The return spring of our tool release cylinder sits in a barrel with an open slot in its side. As the ram moves 13 mm, that room breathes through the slot, and there is coolant mist and dust outside. Your part has to cover the slot throughout the stroke, yet let air pass.

Heights are from the lower of two 7 mm guide pins, which come out of the slot 8 mm apart, one above the other. With the ram up, the slot reaches from -17.1 to +12.1 mm; it is 7.2 mm wide, in a barrel of 80 mm outside diameter. The pins carry a flat steel striker, 20 mm wide, whose inner face is 2.5 mm off the barrel at the middle. That face is flat from -19 to +27.5 mm. Your part is fixed to it and slides along the barrel with it.

It must not add noticeable drag. Make it for 1,500 cylinders a year, one in each.

The cover has to pass air, stop dirt and rub lightly on the barrel, and felt does all three. About 34 cm³ goes in or out each stroke: π/4 x (70² - 40²) x 13, for a 70 mm bore round a 40 mm rod.

The strip moves with the striker, so it must be longer than the slot by the stroke. From -19 to +27 mm it overlaps the slot's lower end by 1.9 mm with the ram up, and the upper end by 1.9 mm with the ram down.

The gap at the slot's edges is 2.7 mm, because the barrel curves away. Felt 3 mm thick is pressed there by about 0.3 mm, which closes the gap with little drag. It touches the barrel out to about 6 mm from the middle, and the 16 mm width stays within the striker's face.

One long opening, 7 x 15 mm, fits round both pins. The piece is flat with 2 mm corners, so a steel-rule die cuts it in one stroke. It is glued to the striker.

CAD program (CadQuery, mm):

```python
"""Slot felt."""

import cadquery as cq

PINS_Z = (-43, -35)
PIN_D = 7
STRIKER_TAIL = 19
FELT_W, FELT_TOP, FELT_T = 16, 27, 3  # covers the barrel's slot all through the stroke, and filters its air
PLATE_R = 2


def felt_blank():
    """Flat: y is the height over the lower guide pin."""
    span = PINS_Z[1] - PINS_Z[0]
    return (
        cq.Sketch()
        .push([(0, (FELT_TOP - STRIKER_TAIL) / 2)])
        .rect(FELT_W, FELT_TOP + STRIKER_TAIL)
        .reset()
        .vertices()
        .fillet(PLATE_R)
        .reset()
        .push([(0, span / 2)])
        .slot(span, PIN_D, angle=90, mode="s")
        .reset()
    )


felt = cq.Workplane("XY").placeSketch(felt_blank()).extrude(FELT_T)

result = felt
```
